- Four of these hold a sheet-metal cover, about 6 kg, in front of a gantry's carriage plate; 240 a year.
- Datum for each: the midpoint between two M5 threads in the aluminium plate, 30 mm apart in height.
- The cover's side lies flat against the post. Its inner face is 9.5 mm outward from the datum.
- It is fixed by one M5 screw from the side, level with the datum and 14 mm in front of the plate.
- Room: along the plate's edge, 27 mm above and below the datum.
- In an emergency stop the carriage slows at 65 m/s², which puts about 100 N on each post.
- The cover comes off for service, so its screws are turned often. Coolant mist.
- The cover has no earth lead: it is earthed through its posts to the plate, which is bare under them.

Three holes in a small block do this job, so I saw it from 6061 flat bar, 19.05 × 25.4 mm, and only drill and tap it. The 19.05 mm side puts the outer face 9.5 mm from the datum, against the cover, without any milling.

It is 50 mm long, which leaves 10 mm from each M5 hole's centre to the end and stays inside the 27 mm of room. The two holes are plain, 5.5 mm, and take screws from the front into the plate.

The cover's M5 thread crosses between them at 14 mm height, with about 10 mm of metal to each hole. It runs through the full width, so the same post fits left and right. A 12 mm cover screw gets some 10 mm of thread, two diameters, which suits aluminium that is unscrewed often. Anodising protects it, but its seats and threads stay bare, for the cover's earth.

CAD program (OpenSCAD, mm):

```openscad
// Cover post. The origin is the datum on the plate's face; y points up the plate, and z forward from it.

$fn = 96;

eps = 0.01;

CLEAR_M5 = 5.5;
POST_W = 19.05;
POST_L = 50;
POST_H = 25.4;
POST_TAP_H = 14;
POST_SCREWS = [for (y = [-15, 15]) [0, y]];

// Round holes from the XY plane, along its normal.
module cut(points, d, depth) {
    for (p = points)
        translate([p[0], p[1], -eps])
            cylinder(d = d, h = depth + 2 * eps);
}

difference() {
    translate([-POST_W / 2, -POST_L / 2, 0])
        cube([POST_W, POST_L, POST_H]);
    cut(POST_SCREWS, CLEAR_M5, POST_H);
    translate([-POST_W / 2, 0, 0])
        rotate([90, 0, 90])
            cut([[0, POST_TAP_H]], 5, POST_W);
}
```
